The mower deck hangs on four bell cranks, and each crank is a pair of these plates joined by two bushes. Design the plate.

Datum is the frame pivot, x forward, z up. A 20 mm bush passes through at (0, 0) and another at (0, 67), where a level tie channel pushes. At (−88, 11) an 11.9 mm pin carries the deck; its 6 mm thick ear sits between the two plates. The crank swings 51.5° back and 35.2° forward from this position. The channel's web stays level, its underside 19 mm above the upper bush's centre, and the front cranks' rear ends come up beneath it.

Worst case, one crank jams and takes an actuator's peak of 3,000 N at the upper bush, up to 2,500 N of it in one plate. Wet grass and grit are normal. Volume: 2,400 a year.

Three holes in one plane, with the loads along it, call for a flat plate: laser-cut S235, 4 mm thick, which also welds to the bushes.

The outline wraps the three holes. Around the bushes the radius is 15 mm, which leaves 4.8 mm beside the 20.3 mm holes. The rear eye is set by the channel. At 35.2° forward, the web's underside is 14.0 mm above the rear hole's centre, so the eye's radius is 14 mm. It just reaches the web at the end of travel and makes a last stop there. The pin's hole is 12.3 mm.

A small triangular window stands between the legs. The upright leg beside it is 30 mm wide. With 2,500 N acting 54 mm above the window's foot, that leg alone would bend at 2,500 × 54/600 = 225 MPa, just below the steel's 235 MPa.

The part in FreeCAD (millimetres):

```python
"""Crank plate, drawn flat: the origin is the frame pivot, x points forward, and y is the brief's z, up."""

import FreeCAD as App
import Part
from FreeCAD import Vector
from math import acos, atan2, cos, degrees, hypot, radians, sin

PLATE = 4
CRANK_UP, CRANK_BACK, EYE_R = 67, (-88, 11), 14
PIN_HOLE = 12.3
BUSH_D = 20


def polar(r, angle, centre=(0, 0)):
    return Vector(centre[0] + r * cos(radians(angle)), centre[1] + r * sin(radians(angle)), 0)


def rounded(corners, r, t):
    """A flat piece about z = 0 through corners (x, y), each rounded to radius r."""
    points = [Vector(x, y, -t / 2) for x, y in corners]
    piece = Part.Face(Part.makePolygon(points + points[:1])).extrude(Vector(0, 0, t))
    upright = [e for e in piece.Edges if e.BoundBox.ZLength > t / 2]
    return piece.makeFillet(r, upright)


def loop(wheels):
    """The closed line, anticlockwise, round wheels (x, y, r)."""
    normals = []
    for a, b in zip(wheels, wheels[1:] + wheels[:1]):
        normals.append(degrees(atan2(b[1] - a[1], b[0] - a[0]) - acos((a[2] - b[2]) / hypot(b[0] - a[0], b[1] - a[1]))))
    edges = []
    for i, a in enumerate(wheels):
        j = (i + 1) % len(wheels)
        b = wheels[j]
        start, turn = normals[i], (normals[j] - normals[i]) % 360
        p = polar(b[2], start, b)
        edges.append(Part.LineSegment(polar(a[2], start, a), p).toShape())
        edges.append(Part.Arc(p, polar(b[2], start + turn / 2, b), polar(b[2], start + turn, b)).toShape())
    return Part.Wire(edges)


def plate(outline, t, holes=()):
    """A flat piece about z = 0 with round holes (x, y, d)."""
    piece = Part.Face(outline).translated(Vector(0, 0, -t / 2)).extrude(Vector(0, 0, t))
    for x, y, d in holes:
        piece = piece.cut(Part.makeCylinder(d / 2, t + 2, Vector(x, y, -t / 2 - 1)))
    return piece


outline = loop([(0, 0, EYE_R + 1), (0, CRANK_UP, EYE_R + 1), (*CRANK_BACK, EYE_R)])
window = rounded([(-15, 13), (-15, 41), (-58, 16)], 3, PLATE + 2)

result = plate(outline, PLATE, [(0, 0, BUSH_D + 0.3), (0, CRANK_UP, BUSH_D + 0.3), (*CRANK_BACK, PIN_HOLE)]).cut(window)
Part.show(result)
```
